This is the foot of a tilting rotary unit that bolts onto a router's bed. Datum: below the middle of the tilt axis, on the underside; x along the axis, y back, z up, in mm. The axis lies at z 58.

- Two pedestals stand on the base's top at z 8. Their feet cover x ±101 to ±129, y ±46, with M6 clearance holes at x ±115, y ±34. The right one is located by two 4 mm dowels at x 115, y ±20.
- The bed takes M6 bolts in rows at x ±75.
- Between x -60 and 2 the cradle's underside sweeps a radius of 56.5 about the axis.
- The tilt motor hangs over x 73 to 129, y -58 to -115, with its underside at z 11. The base must reach under it.

The cutter pushes with 50 N. Build 500 a year.

The sweep radius of 56.5 mm reaches below the base's top, which is only 50 mm from the axis, so the plate needs a window. At the top face the swing is 26 mm wide either side. The window is 54 mm wide, opening to a 35 mm radius around the chuck's centre.

Everything else is flat, so the base is laser-cut from 8 mm 6061-T6, then drilled, reamed and tapped. The main body is 260 x 96 mm, which covers both pedestals' feet. A shelf at the front right runs out to y -116, under the motor.

The pedestals' M6 threads go straight into the plate, and its 8 mm gives them enough length without nuts below. The dowel holes are 3.98 mm, a light press. Four 6.6 mm holes at x ±75, y ±40 meet the bed's rows, clear of the window.

CAD program (FreeCAD, mm):

```python
"""Rotary base."""

import FreeCAD as App
import Part
from FreeCAD import Vector

CLEAR = {2: 2.4, 2.5: 2.9, 3: 3.4, 4: 4.5, 5: 5.5, 6: 6.6}  # clearance holes
SLOT_PITCH = 30
DOWEL_FIT = 0.02
ROTARY_L, ROTARY_W, ROTARY_T = 260, 96, 8
ROTARY_BOLTS = (5 * SLOT_PITCH, 80)  # these match the bed's slots
WINDOW_L, WINDOW_W, WINDOW_R = 170, 54, 35
SHELF_X, SHELF_Y = 64, -116
PEDESTAL_X = 101
PEDESTAL_T = 28
PEDESTAL_SCREWS = 68
C_X = -29
PEDESTAL_DOWEL = (4, 12, 40)
UP = Vector(0, 0, 1)
SIDES = (-1, 1)


def corners(a, b):
    return [(sx * a / 2, sy * b / 2) for sx in SIDES for sy in SIDES]


def upright_edges(shape):
    return [e for e in shape.Edges if isinstance(e.Curve, Part.Line) and e.BoundBox.ZLength > ROTARY_T - 0.01]


def bulged(length, width, radius, corner):
    """A bar along x that widens round the chuck."""
    bar = Part.makeBox(length, width, ROTARY_T, Vector(-length / 2, -width / 2, 0))
    bar = bar.makeFillet(corner, upright_edges(bar))
    bar = bar.fuse(Part.makeCylinder(radius, ROTARY_T, Vector(C_X, 0, 0))).removeSplitter()
    necks = [
        e for e in upright_edges(bar)
        if abs(e.CenterOfMass.x - C_X) < radius and abs(abs(e.CenterOfMass.y) - width / 2) < 0.01
    ]
    return bar.makeFillet(10, necks)


def rotary_base_plate():
    x, y = ROTARY_L / 2, ROTARY_W / 2
    points = [(x, y), (-x, y), (-x, -y), (SHELF_X - 46, -y), (SHELF_X, -y - 28), (SHELF_X, SHELF_Y), (x, SHELF_Y)]
    outline = Part.makePolygon([Vector(px, py, 0) for px, py in points + points[:1]])
    plate = Part.Face(outline).extrude(UP * ROTARY_T)
    inner = [
        e for e in upright_edges(plate)
        if 0 < e.CenterOfMass.x < x - 0.01 and e.CenterOfMass.y > SHELF_Y + 0.01
    ]
    return plate.makeFillet(12, inner)


def holes(points, radius):
    return [Part.makeCylinder(radius, ROTARY_T, Vector(px, py, 0)) for px, py in points]


PEDESTAL_HOLES = corners(2 * PEDESTAL_X + PEDESTAL_T, PEDESTAL_SCREWS)
PEDESTAL_PINS = [(PEDESTAL_X + PEDESTAL_T / 2, s * PEDESTAL_DOWEL[2] / 2) for s in SIDES]


def rotary_window():
    return bulged(WINDOW_L, WINDOW_W, WINDOW_R, 6)


base = rotary_base_plate().cut(rotary_window())
base = base.cut(
    holes(PEDESTAL_HOLES, 6 / 2)
    + holes(corners(*ROTARY_BOLTS), CLEAR[6] / 2)
    + holes(PEDESTAL_PINS, (PEDESTAL_DOWEL[0] - DOWEL_FIT) / 2)
)

result = base
Part.show(result)
```
